- 3,000 a year, one on each upright freezer: it covers the poured insulation and forms the floor and rear wall of the mains compartment.
- x from the centre, y back from the cabinet front, z up from the compartment floor.
- Side panels: inner faces at x ±372.9; rear flanges end at x ±343.5, y 680. Lid underside: z 48.
- Fascia: three screw bosses end at y 12, at x 0 and ±230, z 15.
- Passing forward to the fascia: a 34 mm lock keeper at x -256, leads at x -85 and -140, and the upper hinge's post from x 270.
- The post stands at x 279 and 314, y 28 and 68. Hauling on the door pulls it with 150 N x 1,153 / 1,604 = 108 N, plus the pull of the door's weight.
- Rear: snap-in C14 inlet for a 1 mm panel, 27.5 x 32 mm, at x -310, z 24. Also at z 24: the compressor cord's snap-in grip, for a 12 mm hole with flats 10.8 mm apart, at x -270, and a grommet for a 12 mm hole, for the owner's alarm cable, at x -40.
- Controller, battery, earths and chamber cables attach here.

One folded sheet can be insulation cover, compartment floor and rear wall together, with no seam along the floor's rear edge. It is 1 mm galvanised steel, the panel thickness that the snap-in inlet needs. It stays unpainted, so the earth studs touch bare zinc.

The sides turn up 15 mm against the side panels, as laps to tape before foaming. The rear wall is 686.4 mm wide and fits between the panels' flanges with 0.3 mm a side. It rises 48 mm, level with the lid's underside.

At the front a 24 mm upstand takes the fascia's three screws. It is notched 8 mm deep, back to y 20, for the lamp and switch leads, the hinge post and the keeper, which has 1 mm a side.

The post's pull goes into four pressed-in studs, and the foam bonded below backs the sheet. Nine more stud holes and four for standoffs serve the keeper, battery, earths and board. Two 14.4 mm holes take cable sleeves, and twenty 3.5 mm holes in the rear wall let out air and the buzzer's sound.

The model, in FreeCAD:

```python
"""Roof. Here z is measured from the ground: the compartment floor is at z 1729."""

import math
import FreeCAD as App
import Part
from FreeCAD import Vector

X, Y, Z = Vector(1, 0, 0), Vector(0, 1, 0), Vector(0, 0, 1)
SIDES = (-1, 1)
CLEAR = 4.8
HALF = 373.5
DEPTH = 680
ROOF = 1729
TOP = 1777
SKIN = 0.6
SKIN_R = 1.5
RELIEF = 4
FLANGE = 30
ROOF_T = 1
INNER = HALF - FLANGE - 0.3  # sheets that lie between the side panels' flanges
SHEET_LAP = 15
FASCIA_Z = (ROOF + TOP) / 2
FASCIA_SCREWS = [(x, 13, ROOF + 15) for x in (-230, 0, 230)]
LAMP_X = -85
SWITCH_X = -140
LOCK_X = 286
KEEPER_X = 30 - LOCK_X
KEEPER_HALF = 17
KEEPER_STUDS = [Vector(KEEPER_X, y, ROOF) for y in (35, 68)]
TOP_HINGE_X = 268
POST_STUDS = [Vector(x, y, ROOF) for x in (279, 314) for y in (28, 68)]
SLEEVE_OD = 14
ROOF_SLEEVES = [Vector(-260, y, ROOF + 3) for y in (420, 470)]
BOARD = Vector(-225, 560, ROOF + 7)
BOARD_W = 160
BOARD_D = 110
BOARD_HOLES = [Vector(x, y, 0) for x in (5, BOARD_W - 5) for y in (5, BOARD_D - 5)]
INLET, OUTLET = Vector(-310, DEPTH, FASCIA_Z), Vector(-270, DEPTH, FASCIA_Z)
EARTH, SUPPLY_EARTH = Vector(-310, 570, ROOF), Vector(-332, 580, ROOF)  # the supply's earth has a stud of its own
BONDS = {"left panel": (Vector(-310, 260, ROOF), Vector(SKIN - HALF, 340, FASCIA_Z), X),  # stud, tab and its way out of the sheet
         "right panel": (Vector(310, 260, ROOF), Vector(HALF - SKIN, 340, FASCIA_Z), -X),
         "lid": (Vector(200, 440, ROOF), Vector(200, 540, TOP), -Z)}
ALARM_OUTLET, BATTERY = Vector(-40, DEPTH, FASCIA_Z), Vector(30, 600, ROOF)
BATTERY_STUDS = [BATTERY + Y * (56 * s) for s in SIDES]


def box(xs, ys, zs):
    """A block between two values on each axis."""
    return Part.makeBox(*(abs(b - a) for a, b in (xs, ys, zs)), Vector(min(xs), min(ys), min(zs)))


def holes(places, axis, d, reach=8):
    return [Part.makeCylinder(d / 2, 2 * reach, Vector(at) - axis * reach, axis) for at in places]


def outline(corners):
    """A face on square corners, each given as a point and its radius."""
    ends = []
    for i, (p, r) in enumerate(corners):
        back = (corners[i - 1][0] - p).normalize()
        on = (corners[(i + 1) % len(corners)][0] - p).normalize()
        ends.append((p + back * r, p + (back + on) * (r * (1 - math.sqrt(0.5))), p + on * r))
    edges = []
    for i, (start, middle, end) in enumerate(ends):
        edges.append(Part.LineSegment(ends[i - 1][2], start).toShape())
        if corners[i][1]:
            edges.append(Part.Arc(start, middle, end).toShape())
    return Part.Face(Part.Wire(edges))


def folded(middle, t, way, r=SKIN_R):
    """Sheet with both ends folded up along a middle line, with inside radius r, extruded by way."""
    a, b, c, d = middle
    along = (c - b).normalize() * (t / 2)
    up = Z * (t / 2)
    return outline([
        (a - along, 0), (b - along - up, r + t), (c + along - up, r + t), (d + along, 0),
        (d - along, 0), (c - along + up, r), (b + along + up, r), (a + along, 0),
    ]).extrude(way)


m, y = ROOF_T / 2, FASCIA_SCREWS[0][1] - ROOF_T / 2
# floor and rear wall of the electrical compartment
floor = folded([Vector(RELIEF - HALF, v, z) for v, z in
                ((y, ROOF + 24), (y, ROOF - m), (DEPTH - m, ROOF - m), (DEPTH - m, TOP))],
               ROOF_T, X * (2 * (HALF - RELIEF)))
side = HALF - SKIN - m
laps = folded([Vector(x, 20, z) for x, z in
               ((-side, ROOF + SHEET_LAP), (-side, ROOF - m), (side, ROOF - m), (side, ROOF + SHEET_LAP))],
              ROOF_T, Y * (DEPTH - RELIEF - 20))
roof = floor.fuse(laps).removeSplitter()

cuts = [box((s * INNER, s * HALF), (DEPTH - RELIEF, DEPTH), (ROOF - 2, TOP)) for s in SIDES]
cuts.append(box((SWITCH_X - 25, LAMP_X + 40), (0, 20), (ROOF - 2, TOP)))  # way for the leads of lamp and switch
cuts.append(box((KEEPER_X - KEEPER_HALF - 1, KEEPER_X + KEEPER_HALF + 1), (0, 20), (ROOF - 2, TOP)))
cuts.append(box((TOP_HINGE_X, HALF), (0, 20), (ROOF - 2, TOP)))
roof = roof.cut(cuts)

cuts = holes(FASCIA_SCREWS, Y, CLEAR)
cuts += holes(ROOF_SLEEVES, Z, SLEEVE_OD + 0.4)
cuts += holes([BOARD + at for at in BOARD_HOLES], Z, 4.2, 10)
cuts += holes([EARTH, SUPPLY_EARTH, *KEEPER_STUDS, *POST_STUDS, *BATTERY_STUDS, *[stud for stud, _, _ in BONDS.values()]], Z, 4)
cuts += holes([ALARM_OUTLET], Y, 12)
grip = Part.makeCylinder(6, ROOF_T, OUTLET, -Y)
flats = Part.makeBox(14, ROOF_T, 10.8, OUTLET - Vector(7, ROOF_T, 5.4))
cuts.append(grip.common(flats))  # two flats keep the cord grip from turning
cuts += holes([(x, DEPTH, FASCIA_Z + s * 4) for x in range(-180, -100, 8) for s in SIDES], Y, 3.5)  # air and the buzzer's sound
cuts.append(Part.makeBox(27.5, 4, 32, INLET - Vector(13.75, 2, 16)))  # cut-out for an IEC 60320 C14 inlet

result = roof.cut(cuts).removeSplitter()
Part.show(result)
```
